We need a cover for the underside of a hand-operated cable puller, to keep fingers, cloth and stones out of its ratchet. It is also the foot that the puller stands on.

Take the drum's axle as datum, x along the frame and y up. The frame's two side straps are 57 mm apart over their outer faces and 28 mm high, centred on y = 0. M8 bolts cross them at x = -64, 0 and 64, and may pass through the cover. Two 80 mm wheels turn about the datum between the straps. A thumb tail, which the user must reach, sticks out between the straps to x = -102, y = -22. The handle and cable work above the frame.

The cover carries no cable pull, only knocks and the puller's own 4 kg. Expect mud, rain and scraping on concrete. We build 50,000 a year, one cover each.

A single piece of 1.5 mm DC01 sheet does the job: two sides, a floor and a flap at each end, stamped, folded and then powder coated against rain and scraping. It is 57.2 mm wide inside, so the straps still enter after a coat of about 0.06 mm on each face.

The floor's inner face lies 50.5 mm below the axle, 10.5 mm under the wheels. Open ends would be 57 mm wide and 36 mm high below the straps, and a finger or a stone could reach the teeth, some 32 mm in. So a flap 48 mm wide is folded up from each end of the floor: to y = -8 at x = 57, between the straps and just under the sleeve on the bolt there, and to y = -28 at x = -57, clear of the pawl that the thumb tail moves. The widest gaps left are about 9 mm beside that pawl and 10 mm between it and the sleeve on its bolt: too small for a finger, though grit and stones smaller than that can still get in. The 4.6 mm left open on either side of each flap lets water out. The sides widen from 110 mm at the floor to about 149 mm near the top, so at the height of the thumb tail they end at x = -66 and leave some 35 mm of it free.

The frame's own bolts hold the guard, through 9 mm holes that allow for the coat and for errors in the fold. The top edge stops at y = 12, 2 mm below the top of the straps. The upper corners are rounded to 11 mm so that they don't catch.

The part in FreeCAD (millimetres):

```python
"""Guard."""

import math

import FreeCAD as App
import Part
from FreeCAD import Vector

FRAME_T = 3.5
BAY = 50
MAIN_X = 64
GUARD_T, GUARD_R, GUARD_DEPTH, GUARD_TOP, GUARD_FOOT, GUARD_REACH, GUARD_CORNER = 1.5, 2, 52, 12, 55, 80, 11
GUARD_GAP, GUARD_HOLE = BAY + 2 * FRAME_T + 0.2, 9  # with room for the coat
FLAP_W, FLAP_TOP, LOW_FLAP_TOP = 48, -8, -28  # between the straps; the low one clears the pawl


def guard_side():
    knee = GUARD_T + GUARD_R - GUARD_DEPTH
    half = [(GUARD_FOOT, -GUARD_DEPTH), (GUARD_FOOT, knee), (GUARD_REACH, GUARD_TOP)]
    outline = half + [(-x, y) for x, y in half[::-1]]
    points = [Vector(x, y, -GUARD_GAP) for x, y in outline]
    face = Part.Face(Part.makePolygon(points + points[:1]))
    side = face.extrude(Vector(0, 0, 2 * GUARD_GAP))
    corners = [e for e in side.Edges if e.BoundBox.YMin > GUARD_TOP - 0.01 and e.BoundBox.ZLength > 1]
    side = side.makeFillet(GUARD_CORNER, corners)
    holes = [
        Part.makeCylinder(GUARD_HOLE / 2, 2 * GUARD_GAP, Vector(x, 0, -GUARD_GAP))
        for x in (-MAIN_X, 0, MAIN_X)
    ]
    return side.cut(holes)


def block(bottom, width, radius):
    """A block up from y = bottom, past the guard's top, with its two lower edges rounded."""
    box = Part.makeBox(
        2 * GUARD_REACH,
        GUARD_DEPTH + GUARD_TOP + GUARD_T,
        width,
        Vector(-GUARD_REACH, bottom, -width / 2),
    )
    lower = [e for e in box.Edges if e.BoundBox.YMax < bottom + 0.01 and e.BoundBox.XLength > 1]
    return box.makeFillet(radius, lower)


def flap(top):
    """The floor from its middle to x = GUARD_FOOT, and the flap folded up from there to y = top."""
    inner, knee = GUARD_FOOT + GUARD_R, GUARD_T + GUARD_R - GUARD_DEPTH
    z = -FLAP_W / 2
    centre = Vector(GUARD_FOOT, knee, z)
    diagonal = Vector(math.sqrt(0.5), -math.sqrt(0.5), 0)

    floor_start = Vector(0, -GUARD_DEPTH, z)
    floor_end = Vector(GUARD_FOOT, -GUARD_DEPTH, z)
    outer_knee = Vector(inner + GUARD_T, knee, z)
    outer_top = Vector(inner + GUARD_T, top, z)
    inner_top = Vector(inner, top, z)
    inner_knee = Vector(inner, knee, z)
    inner_end = Vector(GUARD_FOOT, GUARD_T - GUARD_DEPTH, z)
    inner_start = Vector(0, GUARD_T - GUARD_DEPTH, z)

    edges = [
        Part.LineSegment(floor_start, floor_end),
        Part.Arc(floor_end, centre + diagonal * (GUARD_R + GUARD_T), outer_knee),
        Part.LineSegment(outer_knee, outer_top),
        Part.LineSegment(outer_top, inner_top),
        Part.LineSegment(inner_top, inner_knee),
        Part.Arc(inner_knee, centre + diagonal * GUARD_R, inner_end),
        Part.LineSegment(inner_end, inner_start),
        Part.LineSegment(inner_start, floor_start),
    ]
    face = Part.Face(Part.Wire([e.toShape() for e in edges]))
    return face.extrude(Vector(0, 0, FLAP_W))


side = guard_side()
gap = GUARD_GAP
t = GUARD_T
r = GUARD_R

channel = block(-GUARD_DEPTH, gap + 2 * t, r + t).cut(block(t - GUARD_DEPTH, gap, r))

low_flap = flap(LOW_FLAP_TOP).mirror(Vector(0, 0, 0), Vector(1, 0, 0))
result = channel.common(side).fuse([flap(FLAP_TOP), low_flap]).removeSplitter()
Part.show(result)
```
